- One long side of the base frame of a wheeled rack, 1,200 × 980 mm over its outside.
- Datum: the middle of this side's length, at its outer face.
- At both ends it meets the frame's short sides at a right angle. They are square steel tubes of 40 mm, and tops and undersides must be level.
- Two cross members, also 40 mm square, butt on its inner face 195 mm either side of the middle.
- Legs stand under the corners and support its outer 120 mm.
- The tiers load the short sides. The worst for this side is a person standing on its middle, 1 kN.
- Bumped by trucks, wiped down; no open tube ends where dirt or fingers get in.
- 600 a year.

Level faces and 40 mm neighbours lead to the same square tube. The wall is what I can choose. With 1,000 N in the middle of the 960 mm between the legs, the moment is 240 N m. A 1.5 mm wall gives a section modulus of about 2.8 cm³, so 86 MPa against the 235 of S235.

I mitre both ends at 45°, so the tube measures 1,200 mm outside and 1,120 inside. Butted corners would leave an open end at each one to be capped. The mitres close each other and give a weld all round.

The cross members need no holes or notches, since they are cut square and welded to the flat inner face. That leaves two saw cuts as the only work before welding and powder coating.

The part in CadQuery (millimetres):

```python
"""Base side. The origin lies on the tube's axis at mid-length, 20 mm inside the outer face, which looks toward -Y."""

import cadquery as cq

RACK_L = 1200
TUBE = 40
TUBE_WALL = 1.5
TUBE_R = 3


def box_section(length, width, height, wall, r):
    outer = cq.Workplane("XY").box(length, width, height).edges("|X").fillet(r)
    inner = cq.Workplane("XY").box(length, width - 2 * wall, height - 2 * wall).edges("|X").fillet(r - wall)
    return outer.cut(inner)


length = RACK_L

long, short = length / 2 + TUBE / 2, length / 2 - 1.5 * TUBE
mitre = (
    cq.Workplane("XY")
    .polyline([(-long, -TUBE), (long, -TUBE), (short, TUBE), (-short, TUBE)])
    .close()
    .extrude(TUBE, both=True)
)

result = box_section(length, TUBE, TUBE, TUBE_WALL, TUBE_R).intersect(mitre)
```
